A rail cart carries up to 3,000 kg of sheet on four welded tube legs. Near the floor, the left and right legs need a member between them so that they don't splay. The legs' inner faces are 880 mm apart and 200 mm wide along the cart. The member starts 250 mm above the floor. A cable reel on one leg begins at 358 mm, so the member has to end below that. Only one side's wheels guide the cart. Each can push sideways with 1.8 kN where its flange meets the top of the rail, 30 mm above the floor. The member is welded in at both ends and then painted. There are two to a cart and two carts to a machine: 160 a year.

Sideways push at the wheel bends the joint between leg and brace. I choose a rectangular tube, 60 × 80 × 3 mm in S235, standing on its narrow side. Its centre is then 290 mm above the floor, 260 mm over the top of the rail, so 1.8 kN gives 468 N·m. With a section modulus of 17,500 mm³ that is 27 MPa. Its top ends at 330 mm, 28 mm under the reel.

The tube is sawn square to 880 mm and butts between the flat faces of the legs, so it needs no end plates or notches. Welding closes both ends. A 7 mm hole in the middle of the underside lets the hot air out while the last seam is made, and it faces down so that dust doesn't fall in.

The model, in build123d:

```python
"""Cross brace. It runs along x from leg to leg; z = 0 is its underside, 250 above the floor."""

from build123d import *

Z = Vector(0, 0, 1)
VENT = 7  # lets the air out of welded hollows
LEG_X = 590
LEG_W = 300
BRACE_W = 60
BRACE_H = 80
BRACE_WALL = 3


def hollow(w, h, wall):
    """The section of a cold-formed rectangular tube."""
    with BuildSketch() as section:
        RectangleRounded(w, h, 2 * wall)
        RectangleRounded(w - 2 * wall, h - 2 * wall, wall, mode=Mode.SUBTRACT)
    return section.sketch


def tube_x(length, w, h, wall):
    """A tube along x that lies on z = 0."""
    return extrude(Plane.YZ * Pos(0, h / 2) * hollow(w, h, wall), amount=length / 2, both=True, mode=Mode.PRIVATE)


def holes(d, spots, way=-Z, depth=50):
    """Round holes that start at the spots and run along way."""
    return [Solid.make_cylinder(d / 2, depth, Plane(spot, z_dir=way)) for spot in spots]


tube = tube_x(2 * LEG_X - LEG_W, BRACE_W, BRACE_H, BRACE_WALL)
wall = BRACE_WALL

with BuildPart() as piece:
    add(tube)
    add(holes(VENT, [(0, 0, 0)], Z, 2 * wall), mode=Mode.SUBTRACT)

result = piece.part
```
